This wall closes one side of a cargo drone's body and holds its two plates apart, 88 mm face to face. Datum: the middle of the wall's foot, y along the wall, z up. Both plates have 4.5 mm holes at y = ±40, for M4 screws that reach 8 mm into the wall.

A pack socket goes through it, with a body of 46 x 34 mm and 6 mm corners centred at z = 25.5. Its flange takes M3 screws at y = ±29 on the same height. An M16 x 1 panel switch with an 18 mm head screws into the upper half, toward +y; it has no nut. The electronics inside want at least 10 cm² of opening on each side. The arms leave y = ±80 free. People pull the pack's plug by hand, outdoors. 100 a year; the same part must serve left and right.

The screws from the plates enter the wall's edges, and that sets the thickness: 8 mm leaves 2 mm of metal on each side of an M4 thread. The wall is 100 mm long, which puts 10 mm beyond each of these screws.

It is milled from 6061-T6 plate and anodised; the edge threads are cut in a jig. The socket's opening has 0.2 mm of play all round, and its two M3 threads go right through.

Above it, a 60 x 22 mm vent gives about 13 cm² of opening. It is shifted 10 mm toward -y, so that the switch's M16 thread fits beside it at y = 37, z = 60, with 9 mm of metal between. A 7 mm web stays between vent and socket. All openings go straight through, so either face can look outward.

The edges round both faces and all openings are broken by 0.3 mm, on both faces alike, before the wall is anodised. Left sharp, the vent's rim would lie just above the plug that people pull by hand. At the wall's foot and top the break takes the metal beside the M4 threads from 2 to 1.7 mm, over the first 0.3 mm only.

The part in CadQuery (millimetres):

```python
"""Side wall."""

import cadquery as cq

PITCH = {3: 0.5, 4: 0.7, 5: 0.8, 6: 1, 8: 1.25}
CORE = {3: 2.5, 4: 3.3, 5: 4.2, 6: 5, 8: 6.8}
RUN_OUT = 2  # pitches of thread past a screw's tip, and of drilled hole past the thread
DRILL_POINT = 0.3  # times the diameter
LEAD_IN = 0.5
BODY_PLATE = 2  # top and bottom plate
BODY_BREAK = 0.3  # on the edges of both faces, for hands and cables
BODY_H = 88
PLATE_SCREW_L = 10
PLATE_THREAD = PLATE_SCREW_L - BODY_PLATE
WALL_T = 8
WALL_L = 100
WALL_BOLTS = 80
WALL_VENT_Y, WALL_VENT_Z, WALL_VENT_W, WALL_VENT_H, WALL_VENT_R = -10, 61, 60, 22, 5
SWITCH_Y = 37
SWITCH_Z = 60
SWITCH_D = 16
BUS_T = 5
BLOCK_H = 16
SOCKET_W = 46
SOCKET_H = 34
SOCKET_R = 6
SOCKET_PLAY = 0.2
SOCKET_BOLTS = 58
TAB_T = 3
BUS_Z = (BLOCK_H - BUS_T, 2 * BLOCK_H - BUS_T)  # undersides of the plus and minus busbars inside the body, above the wall's foot
SOCKET_Z = sum(BUS_Z) / 2 + BUS_T + TAB_T / 2
BOTH = (1, -1)


def thread_depth(size, engaged):
    return engaged + RUN_OUT * PITCH[size]


def drill_depth(size, engaged):
    return engaged + 2 * RUN_OUT * PITCH[size]


def tapped(size, engaged):
    """The space of a tapped hole, down from the origin."""
    core = CORE[size]
    thread, drill = thread_depth(size, engaged), drill_depth(size, engaged)
    return (
        cq.Workplane("XZ")
        .polyline([
            (0, 0),
            (size / 2, 0),
            (size / 2, -thread),
            (core / 2, -thread),
            (core / 2, -drill),
            (0, -drill - DRILL_POINT * core),
        ])
        .close()
        .revolve(360, (0, 0), (0, 1))
    )


def rounded_block(y, z, width, height, radius):
    """A block as thick as the wall, with its corners rounded."""
    return (
        cq.Workplane(origin=(0, y, z))
        .box(WALL_T, width, height)
        .edges("|X")
        .fillet(radius)
    )


def make_side_wall():
    wall = (
        rounded_block(0, BODY_H / 2, WALL_L, BODY_H, 2 * LEAD_IN)
        .cut(rounded_block(0, SOCKET_Z, SOCKET_W + 2 * SOCKET_PLAY, SOCKET_H + 2 * SOCKET_PLAY, SOCKET_R))
        .cut(rounded_block(WALL_VENT_Y, WALL_VENT_Z, WALL_VENT_W, WALL_VENT_H, WALL_VENT_R))
        .cut(cq.Workplane("YZ").center(SWITCH_Y, SWITCH_Z).circle(SWITCH_D / 2).extrude(WALL_T, both=True))
    )

    top_hole = tapped(4, PLATE_THREAD)
    bottom_hole = top_hole.mirror("XY")
    for side in BOTH:
        y = side * WALL_BOLTS / 2
        wall = wall.cut(top_hole.translate((0, y, BODY_H))).cut(bottom_hole.translate((0, y, 0)))

    socket_holes = (
        cq.Workplane("YZ")
        .pushPoints([(side * SOCKET_BOLTS / 2, SOCKET_Z) for side in BOTH])
        .circle(3 / 2)
        .extrude(WALL_T, both=True)
    )
    wall = wall.cut(socket_holes)

    return wall.faces("<X or >X").edges().chamfer(BODY_BREAK)  # both faces alike, as either can look outward


result = make_side_wall()
```
